Each track roller of an underwater robot runs on two 20 × 47 × 14 mm bearings on a fixed 20 mm axle. Between a bearing's inner ring and the leg of the track beam there are 15.0 mm. A sleeve must fill that space and keep the ring in place. A rotary seal for a 28 mm shaft sits in the roller, from 0.5 to 7.5 mm beyond the bearing, and its lip rubs on the sleeve in gritty water at up to 1 bar. Water must not creep in along the axle either. With eight in a machine, 480 are needed a year.

Grit under a seal's lip cuts a groove into soft steel, so the running surface is hardened and ground. Doing that on a small sleeve of stainless 420 is cheaper than on the axle, and a worn sleeve can be changed.

The outside is 28 mm for the lip, the bore 20.1 mm to slip over the axle. The length is 14.9 mm: 0.1 mm of play lets the roller drop in between the beam's legs with both sleeves fitted.

The end toward the beam has a recess 23.2 mm across and 2.7 deep for a 20 × 2 mm O-ring. It leaves 1.6 mm for a 2 mm cord, about 20% squeeze, and closes the way along the axle. The wall there is still 2.4 mm. Chamfers of 0.5 mm break the edges, but on the outside at the bearing's end one wouldn't protect the seal's lip: the end that enters it would be 27 mm across, and a relaxed lip for a 28 mm shaft is about that size or smaller, so the edge could cut or fold it. There the outside has a smooth lead-in from 25.5 to 28 mm over a length of 3 mm, about 23°, which ends short of the lip's track, 5.5 mm from the bearing. It leaves a flat face 2.2 mm wide to keep the bearing's ring. The piece is turned from tube, parted off and faced to length.

The part in CadQuery (millimetres):

```python
"""Roller spacer."""

import cadquery as cq

WHEEL_SEAT_Z = 5
AXLE_D = 20
BEARING_6204 = (20, 47, 14)
BEAM_IN = 68


def half_section(*points):
    """Radius and height of a turned outline."""
    return cq.Workplane("XZ").polyline(points).close()


def sleeve_section(outside, bore, length, lead=0.5):
    r, b = outside / 2, bore / 2
    return half_section((b + lead, 0), (r - lead, 0), (r, lead), (r, length - lead), (r - lead, length), (b + lead, length), (b, length - lead), (b, lead))


SLEEVE_Z, SPACER_D, END_PLAY = WHEEL_SEAT_Z + BEARING_6204[2], 28, 0.1
AXLE_GROOVE = (23.2, 2.7)  # diameter and depth of the seat of the O-ring on the axle
LEAD_IN = (25.5, 3)  # diameter at the bearing's end, and length, of the cone that opens the seal's lip


def make_spacer(length):
    return sleeve_section(SPACER_D, AXLE_D + 0.1, length).revolve(360, (0, 0, 0), (0, 1, 0))


length = BEAM_IN / 2 - SLEEVE_Z - END_PLAY

wide = SPACER_D - LEAD_IN[0] / 2  # the cutter's cone runs on past the outside
lead_in = half_section((LEAD_IN[0] / 2, 0), (wide, 2 * LEAD_IN[1]), (wide, 0)).revolve(360, (0, 0, 0), (0, 1, 0))

groove = cq.Workplane("XY", origin=(0, 0, length)).circle(AXLE_GROOVE[0] / 2).extrude(-AXLE_GROOVE[1])

result = make_spacer(length).cut(lead_in).cut(groove)
```
